This is the lower cylinder of a valve's air actuator, run at up to 6.2 bar and 150 °C, within a 28.6 mm square; 3,000 a year. Its datum z = 0 is the face that rests on a shim ring, 16 to 22 mm across, on a bonnet with an M16 × 1 thread from -0.3 to -6.8. Inside works a 23.8 mm piston with a rubber ring for a 24 mm bore, from z = 4.4 to 8.4 when shut, rising 0.45; its 4.9 mm rod leaves downward, with a ring for a 5 mm bore at z = 0.2, and lets air out at z = 3.4, while the space above the piston must breathe. A partition with a rim 25.36 mm across and 1.4 mm thick sits at z = 10.2 and must be centred. A cap with an M26 × 0.5 thread from z = 11.6 to 15.0 and a shoulder at 16.0 clamps it with about 1.9 kN.

Light weight and modest pressure point to 6061-T6, anodised. It is turned, because both bores must run true with both threads.

The outside is 28 mm, which leaves 2 mm of wall round the 24 mm bore. At the relief of the cap's thread the wall is 0.9 mm, where the clamp gives about 1,900 / 77 = 25 MPa.

The floor is 3.6 mm thick, with a well 10 mm wide and 1.2 mm deep where the rod lets its air out. The rod bore runs down through the M16 spigot, which gives its ring a long, straight surface.

A register of 25.4 mm, 0.8 mm deep, centres the partition. The housing ends at 15.8, 0.2 mm short of the cap's shoulder, so the cap clamps the partition first. A 0.6 mm vent at z = 9.4 stays above the raised piston. Flared mouths let the rubber rings in uncut.

The part in OpenSCAD (millimetres):

```openscad
// Housing.

$fn = 96;

SPIGOT_M = 16;
SPIGOT_P = 1;
CAP_M = 26;
CAP_P = 0.5;
EDGE = 0.2;
OUTER_D = 28;
SPIGOT_RELIEF = 2;
BORE = 24;
ROD_BORE = 5;
FLARE = 0.5;  // 30 degree mouths of the bores
LEAD_IN = 0.45;
WELL_D = 10;  // where the air leaves the rod
WELL_H = 1.2;
HOUSING_H = 15.8;
VENT_D = 0.6;
VENT_Z = 9.4;
SPIGOT_L = 6.8;
FLOOR_T = 3.6;
HOUSING_STEP = 10.2;
CAP_RELIEF = 1;
REGISTER_D = 25.4;  // centres the partition
REGISTER_H = 0.8;
eps = 0.01;

// Diameter of the relief and the start chamfer of a male thread.
function root(major, pitch) = round((major - 1.35 * pitch) * 10) / 10;

// Diameter of the relief of a female thread.
function relief(major) = major + 0.2;

// Revolves a half section of [diameter, z] points about z.
module turned(profile) {
    rotate_extrude()
        polygon([for (p = profile) [p[0] / 2, p[1]]]);
}

neck = root(SPIGOT_M, SPIGOT_P);
well = FLOOR_T - WELL_H;
register = HOUSING_STEP + REGISTER_H;

difference() {
    turned([
        // spigot with its start chamfer and thread relief
        [ROD_BORE, -SPIGOT_L],
        [neck, -SPIGOT_L],
        [SPIGOT_M, -SPIGOT_L + (SPIGOT_M - neck) / 2],
        [SPIGOT_M, -SPIGOT_RELIEF],
        [neck, -SPIGOT_RELIEF],
        [neck, 0],
        // outside
        [OUTER_D - 2 * EDGE, 0],
        [OUTER_D, EDGE],
        [OUTER_D, HOUSING_H],
        // cap thread and its relief
        [CAP_M, HOUSING_H],
        [CAP_M, register + CAP_RELIEF],
        [relief(CAP_M), register + CAP_RELIEF],
        [relief(CAP_M), register],
        // register of the partition
        [CAP_M - CAP_P, register],
        [REGISTER_D, register - EDGE],
        [REGISTER_D, HOUSING_STEP],
        // bore, well and rod bore
        [BORE + FLARE, HOUSING_STEP],
        [BORE, HOUSING_STEP - LEAD_IN],
        [BORE, FLOOR_T],
        [WELL_D, FLOOR_T],
        [WELL_D, well],
        [ROD_BORE + FLARE, well],
        [ROD_BORE, well - LEAD_IN]
    ]);

    // vent
    translate([OUTER_D / 2 + eps, 0, VENT_Z])
        rotate([0, -90, 0])
            cylinder(d = VENT_D, h = OUTER_D - BORE + eps);
}
```
